Behind a chamber baked at 180 °C, this wall backs the insulation at y 585 and carries the chamber's back on four 10 mm posts at (±140, 320) and (±140, 660), each bringing about 70 N down over 61 mm free length and moving back 1.4 mm with heat (x from centreline, y from front, z from bench, mm). It stands on a deck at z 110 with screw threads at x ±297, y 598, between side panels at x ±309, under a top panel at z 904, whose side flanges hang down to z 879 with their inner faces at x ±308. A 32 mm tube passes at (-195, 780), 20 mm stems at (0, 735), (-60, 580) and (-60, 240), and stems up to 6 mm at (-110, 610), (-145, 610), (70, 620), (70, 275), (200, 842), (0, 500), (-110, 400) and (-110, 500); a 160 x 170 circuit board hangs at (195, 440) behind, on six standoffs in two columns 150 apart and three rows 80 apart. Four units are screwed on behind, each by two M3 screws side by side: 60 apart at (-60, 580), and 44 apart at (-60, 240), (70, 620) and (0, 400). M4 earth studs are pressed in at (222, 300), (275, 255) and (165, 620); 2,000 a year.

The wall must carry the posts and still give way by 1.4 mm. I make it of 1 mm galvanised sheet, punched and folded, and fix it to the case only at its foot. It has 2 mm free at each side panel and 2 mm at the top. The top panel's flanges set its width: they stand 616 mm apart, and a wall that filled them could jam there instead of leaning back with the chamber. So it is 614 mm wide, which leaves 1 mm free at each flange.

A post held at both ends brings about 70 x 61 / 2 = 2,100 N mm into the sheet. On a flat 1 mm sheet that would bend the metal sharply round a 10 mm circle. So a cone is embossed at each post, 4 mm high, 20 mm across its foot and 12 mm across the flat where the post seats. I estimate about 120 MPa there, still to be tested.

Flanges 22 mm deep run rearward on all four edges. They stiffen the sheet, and the lowest takes the deck screws.

Holes for the thin stems are 10 mm, which leaves room for a grommet. The 32 mm tube has a 34 mm hole.

The model, in CadQuery:

```python
"""Rear wall.

The origin is the middle of the wall's front face, at x 0, y 585, z 506 of the product.
Here x points to the product's -x, y points up and z points rearward.
"""

import cadquery as cq

PAIR = (-1, 1)
T = 1
COLLAR = 1.1
WIDTH = 620
DECK_Z = 110
SIDE = WIDTH / 2
INSIDE = WIDTH - 2 * T
WALL_FLANGE, WALL_H = 22, 792  # rear wall of the insulated room
CONE_H = 4
WALL_CONE_D = 12
PORT_D = 32
PORT, FAN = (-195, 780), (0, 735)
POSTS = [(s * 140, z) for z in (320, 660) for s in PAIR]
THERMISTORS, CUT_OUT, HEAT_PIPE = [(-110, 610), (-145, 610)], (70, 620), (70, 275)  # one thermistor controls, the other limits
CO2_PROBE, UV_LAMP = (-60, 580), (-60, 240)
NOZZLES = [(0, 500), (-110, 400), (-110, 500)]  # gas in, sample out, vent
THIN, THICK = 6, 20  # what the grommets take
HEATER_LEAD, VALVE = (200, 842), (0, 400)
EARTHS = [(222, 300), (275, 255), (165, 620)]  # to the door, the inlet and the chamber
BOARD, BOARD_W, BOARD_H = (195, 440), 160, 170
BOARD_HOLES = [(s * (BOARD_W / 2 - 5), k * (BOARD_H / 2 - 5)) for s in PAIR for k in (-1, 0, 1)]
EARS = {CO2_PROBE: 60, UV_LAMP: 44, CUT_OUT: 44, VALVE: 44}  # pitch of each unit's two screws

UNIT_SCREWS = [(x + s * pitch / 2, z) for (x, z), pitch in EARS.items() for s in PAIR]
BOARD_SCREWS = [(BOARD[0] + x, BOARD[1] + z) for x, z in BOARD_HOLES]


def on(spots):
    """Places (x, z) of the product, as the wall, seen from behind, has them."""
    return [(-x, z - DECK_Z - WALL_H / 2) for x, z in spots]


def folded(w, length, t, flange):
    """A sheet of w x length outside, with a flange bent up along each long side."""
    outer = (
        cq.Workplane("XY")
        .box(w, length, flange, centered=(True, True, False))
        .edges("|Y and <Z")
        .fillet(2 * t)
    )
    inner = (
        cq.Workplane("XY", origin=(0, 0, t))
        .box(w - 2 * t, length, flange, centered=(True, True, False))
        .edges("|Y and <Z")
        .fillet(t)
    )
    return outer.cut(inner)


def tray(w, h, t, flange):
    """A sheet of w x h outside, with flanges on all four sides and open corners."""
    sides = folded(w, h - 4 * t, t, flange)
    ends = folded(h, w - 4 * t, t, flange).rotate((0, 0, 0), (0, 0, 1), 90)
    return sides.union(ends)


def holes(sheet, spots, d, reach=6):
    return sheet.cut(cq.Workplane("XY").pushPoints(on(spots)).circle(d / 2).extrude(reach, both=True))


def collars(sheet, spots, t, m=4):
    """Tapped collars that stand out under the sheet."""
    bosses = (
        cq.Workplane("XY", origin=(0, 0, t))
        .pushPoints(on(spots))
        .circle((m + t) / 2)
        .extrude(-(t + COLLAR))
    )
    return holes(sheet.union(bosses), spots, m)


def plain_wall():
    wall = tray(INSIDE - 4, WALL_H, T, WALL_FLANGE)  # 1 mm free at each flange of the top panel
    wall = collars(wall, UNIT_SCREWS, T, 3)
    feet = (
        cq.Workplane("XZ", origin=(0, -WALL_H / 2, 0))
        .pushPoints([(s * (SIDE - 13), 13) for s in PAIR])
        .circle(4.5 / 2)
        .extrude(6, both=True)
    )
    wall = wall.cut(feet)
    wall = holes(wall, [PORT], PORT_D + 2)
    wall = holes(wall, [CO2_PROBE, UV_LAMP], THICK + 2)
    wall = holes(wall, [FAN], THICK + 4)
    wall = holes(wall, [*THERMISTORS, CUT_OUT, HEAT_PIPE, HEATER_LEAD, *NOZZLES], THIN + 4)
    wall = holes(wall, BOARD_SCREWS, 4.2)
    return holes(wall, EARTHS, 4)


cone = cq.Solid.makeCone(WALL_CONE_D / 2 + CONE_H, WALL_CONE_D / 2, CONE_H)
cones = cq.Workplane("XY").pushPoints(on(POSTS)).eachpoint(lambda loc: cone.moved(loc))

wall = plain_wall().union(cones.translate((0, 0, T))).cut(cones)
result = holes(wall, POSTS, 4.5)
```
